- One of the two pivots of a robot's elbow. It also carries the upper end of a spring balancer.
- Distances run outward along the pivot from the elbow's mid-plane.
- Taper roller bearing, 60 mm bore, from 63 to 86.75; its inner ring is pushed inward, onto a loose spacer that ends at 64.75. The spacer's length sets the preload; the part reaches into its 60.2 mm bore and centres it. A 90 mm lip seal runs from 88 to 96.
- The fixed arm's ear has a 90 mm H7 bore from 100 to 145. The part must slide in it while the preload is set, then be locked to it.
- An M20 rod on the axis, coming from the opposite side, pulls the part inward.
- Balancer eye: centred at 275, 36 wide, with a spherical bearing of 30 mm bore. It must be held on endwise.
- Loads: up to 22 kN across the eye, rising and falling with each cycle; about 13 kN at the taper bearing, 40 kN at the drive's peak.
- 600 a year.

Everything sits on one axis, so this is a stepped shaft, turned from both ends. The 60, 90 and 30 mm seats are ground.

The highest stress is at the root of the 30 mm seat: 22 kN x 18 mm on 2,651 mm³ is 149 MPa at most, rising and falling with each cycle. That calls for 42CrMo4. Further in, the shaft grows from 54 to 82 mm, which holds the stress to about 50 MPa.

The 90 mm step pushes the taper bearing's ring and also serves as the seal's track. It is 0.03 mm under size so that it slides in the ear. An M20 thread, 46 mm deep, takes the pulling rod. Outside the ear an M90 x 2 thread takes a slotted nut, which locks the journal once the preload is right.

A 54 mm collar sets the eye's position. The seat ends 0.3 mm short of the eye's outer face, so a washer on the M12 end thread clamps the eye's parts and not the shaft end.

The model, in CadQuery:

```python
"""Left journal."""

import cadquery as cq

EYE_W = 36
PIN_COLLAR = 10
PIN_OFFSET = EYE_W / 2 + PIN_COLLAR  # from the eye's mid-plane to the inner end of the 54 mm collar
EYE_BEARING = (30, 62, 20)  # 22206
ELBOW_BEARING = (60, 110, 23.75)  # 30212
LEAD_IN = 0.8
PITCH = {12: 1.75, 20: 2.5}
BALANCER_Y = 275
EAR_OUT = 145
ELBOW_HALF = 97
JOURNAL_D = 90
SEAT_FIT = 0.02  # m5 on the bearing seats

ELBOW_SEAT = ELBOW_HALF - 34
JOURNAL_STEP = ELBOW_SEAT + ELBOW_BEARING[2]
JOURNAL_START = ELBOW_SEAT - 8
JOURNAL_END = EAR_OUT + 17
COLLAR_START = BALANCER_Y - PIN_OFFSET
COLLAR_END = COLLAR_START + PIN_COLLAR
PIN_END = BALANCER_Y + EYE_W / 2 - 0.3

elbow_r = (ELBOW_BEARING[0] + SEAT_FIT) / 2
ground_r = (JOURNAL_D - 0.03) / 2
journal_r = JOURNAL_D / 2
collar_r = 54 / 2
eye_r = (EYE_BEARING[0] + SEAT_FIT) / 2

# Half section (radius, z), with a lead-in on every edge that stands out
profile = [
    (0, JOURNAL_START),
    (elbow_r - LEAD_IN, JOURNAL_START),
    (elbow_r, JOURNAL_START + LEAD_IN),
    (elbow_r, JOURNAL_STEP),
    (ground_r - LEAD_IN, JOURNAL_STEP),
    (ground_r, JOURNAL_STEP + LEAD_IN),
    (ground_r, EAR_OUT - 2),
    (journal_r, EAR_OUT - 2),
    (journal_r, JOURNAL_END - LEAD_IN),
    (journal_r - LEAD_IN, JOURNAL_END),
    (82 / 2, JOURNAL_END),
    (collar_r, COLLAR_START),
    (collar_r, COLLAR_END - LEAD_IN),
    (collar_r - LEAD_IN, COLLAR_END),
    (eye_r, COLLAR_END),
    (eye_r, PIN_END - LEAD_IN),
    (eye_r - LEAD_IN, PIN_END),
    (0, PIN_END),
]

# Each end tap is a thread-diameter bore over a core hole two pitches deeper
result = (
    cq.Workplane("XZ")
    .polyline(profile)
    .close()
    .revolve(360, (0, 0, 0), (0, 1, 0))
    .faces(">Z")
    .workplane()
    .cboreHole(12 - PITCH[12], 12, 20, 20 + 2 * PITCH[12])
    .faces("<Z")
    .workplane()
    .cboreHole(20 - PITCH[20], 20, 46, 46 + 2 * PITCH[20])
)
```
